This plate is the left wall of a small two-wheeled balancing robot, five a year, used indoors. Measure from the axle, u up and v forward.

A NEMA 17 motor (pilot 22 × 2, four M3 on a 31 mm square, 0.23 N m) sits on its inner face. Two 3 mm cross plates enter with 15 mm tabs centred at u = 9.5, v = ±25.9, and a 3 mm deck at u = 26 to 29 with a 12 mm tab at v = 0. A 3 mm shelf at u = 59 to 62 slides in from the rear, its tab ending at v = -23, and takes an M3 screw at u = 60.5, v = 2.5.

The floor is 43.8 mm below the axle; keep 5 mm clear of it at up to 30° of lean, and stay below u = 115. Lying on its back, 6° below level, the robot must rest on this plate and keep a strapped pack (rear face v = -30.5, u = 62 to 80) off the floor. A forward fall of 0.2 J must land on this plate before 80° of lean; it may roll on from there, and the robot is then stood up by hand.

Everything that this wall does lies in one plane, so I laser-cut it from 3 mm plywood in one pass.

The bore is 22.3 mm for the 22 mm pilot, which centres the motor, and the screw holes are 3.4 mm. Slots for cross plates and deck are 0.3 mm larger than their tabs. The shelf slot is open to the rear, with 1 mm chamfers at its mouth to lead the tab in.

The rear edge has a straight length between u = 55 and 73, broken by the shelf slot and sloped 6° so that it lies flat on the floor. The strapped pack then stays about 5 mm clear. In front, a lobe reaches v = 47.5 and touches the floor at about 75° of lean. A curved slit leaves it as a bow joined at both ends. Its lower root is about 4 mm wide, the place to watch in fall tests.

The foot reaches 37.3 mm from the axle, which leaves 6.5 mm to the floor at the worst lean. Two pointed tips finish the top, the higher at u = 96. A forward fall does not stop at the lobe: rolling over it lifts the 0.68 kg robot by less than 1 mm, which takes under 0.01 J of the 0.2 J. The robot ends up on the plate's front and its forward tip, at about 117° of lean, with the tyres off the floor.

CAD program (CadQuery, mm):

```python
"""Left side plate."""

import math
import cadquery as cq

PLY = 3
SLOT_PLAY = 0.3
FRAME_HALF = 27.4  # axle to the outer face of a cross plate
LEAN = 6  # the body lies this far below level
M3_CLEAR = 3.4
CROSS_TAB_AT, CROSS_TAB_W = 9.5, 15
DECK_AT = 26
DECK_TAB_W = 12
SHELF_AT = 59
SHELF_REAR = 36
SHELF_TAB_W, SHELF_LEAD_IN, SHELF_SCREW = 13, 1, -2.5
SHELF_SCREW_HOLE = (SHELF_AT + PLY / 2, -SHELF_SCREW)
DISC_D, TYRE_CORD = 76, 5.8  # an O-ring 72 x 6, as it is when stretched 5 % onto its seat
TYRE_D = DISC_D + 2 * TYRE_CORD
AXLE_HIGH = TYRE_D / 2
BACK_FLAT = [(up, (up * math.sin(math.radians(LEAN)) - AXLE_HIGH) / math.cos(math.radians(LEAN)), 10) for up in (52, 78)]  # it lies on this
SIDE_BACK = [(-20.5, -21, 5), (-13, -24, 3), (-8, -31.5, 8), (38, -31.5, 15), *BACK_FLAT, (85, -24, 12), (86, -10, 2)]
SIDE_TIPS = [(97, -4.5, 1), (84, 2, 1), (94, 13, 1), (80, 8.5, 10), (62, 15, 30), (45, 19.5, 40), (33, 25, 8)]
SIDE_LOBES = [(30, 32, 1), (33, 35, 3), (32, 41.5, 6), (24, 45.5, 4), (19.5, 41.5, 1), (13, 47.5, 8), (5, 47.5, 7), (1, 40.3, 2), (-2, 39.5, 8), (-9, 35, 10)]
SIDE_FOOT = [(-11, 25, 0.5), (-15, 26, 5), (-20.5, 24.5, 4.5), (-22.3, 18.5, 0.5), (-29, 17, 12), (-36, 12, 1.5), (-33, 8, 4), (-26.5, 6.3, 2), (-22.3, -1, 1), (-24.8, -4, 1.5)]
SIDE_SLIT = [(-7, 27.8, 0.3), (-0.5, 31.3, 8), (10, 31.5, 20), (20, 30, 0.3), (8, 34.2, 20), (1, 36, 2), (-2.5, 33, 8)]
PILOT_PLAY = 0.3
MOTOR_PITCH = 31
PILOT_D = 22
MOTOR_HOLES = [(x * MOTOR_PITCH / 2, y * MOTOR_PITCH / 2) for x in (-1, 1) for y in (-1, 1)]


def rounded(corners):
    """An outline through corners (x, y, radius), counter-clockwise."""
    points = [(x, y) for x, y, _ in corners]
    outline = cq.Sketch().polygon(points + points[:1])
    for x, y, radius in corners:
        if radius:
            outline = outline.vertices(cq.selectors.NearestToPointSelector((x, y, 0))).fillet(radius).reset()
    return outline


outline, slit = rounded(SIDE_BACK + SIDE_TIPS + SIDE_LOBES + SIDE_FOOT), rounded(SIDE_SLIT)
plate = (
    cq.Workplane("XY")
    .placeSketch(outline)
    .extrude(PLY)
    .cut(cq.Workplane("XY").placeSketch(slit).extrude(PLY))
    .pushPoints([(CROSS_TAB_AT, side * (FRAME_HALF - PLY / 2)) for side in (-1, 1)])
    .rect(CROSS_TAB_W + SLOT_PLAY, PLY + SLOT_PLAY)
    .cutBlind(PLY)
    .pushPoints([(DECK_AT + PLY / 2, 0)])
    .rect(PLY + SLOT_PLAY, DECK_TAB_W + SLOT_PLAY)
    .cutBlind(PLY)
    .pushPoints([(SHELF_AT + PLY / 2, -SHELF_REAR)])  # open to the rear
    .rect(PLY + SLOT_PLAY, 2 * SHELF_TAB_W)
    .cutBlind(PLY)
)
shelf_mouth = cq.selectors.BoxSelector(
    (SHELF_AT - PLY / 2, -SHELF_REAR - PLY, 0), (SHELF_AT + 1.5 * PLY, -SHELF_REAR, PLY)
)
plate = plate.edges("|Z").edges(shelf_mouth).chamfer(SHELF_LEAD_IN)
plate = (
    plate.pushPoints([(0, 0)])
    .circle((PILOT_D + PILOT_PLAY) / 2)  # NEMA 17 pilot and screws
    .cutBlind(PLY)
    .pushPoints([*MOTOR_HOLES, SHELF_SCREW_HOLE])
    .circle(M3_CLEAR / 2)
    .cutBlind(PLY)
)

result = plate
```
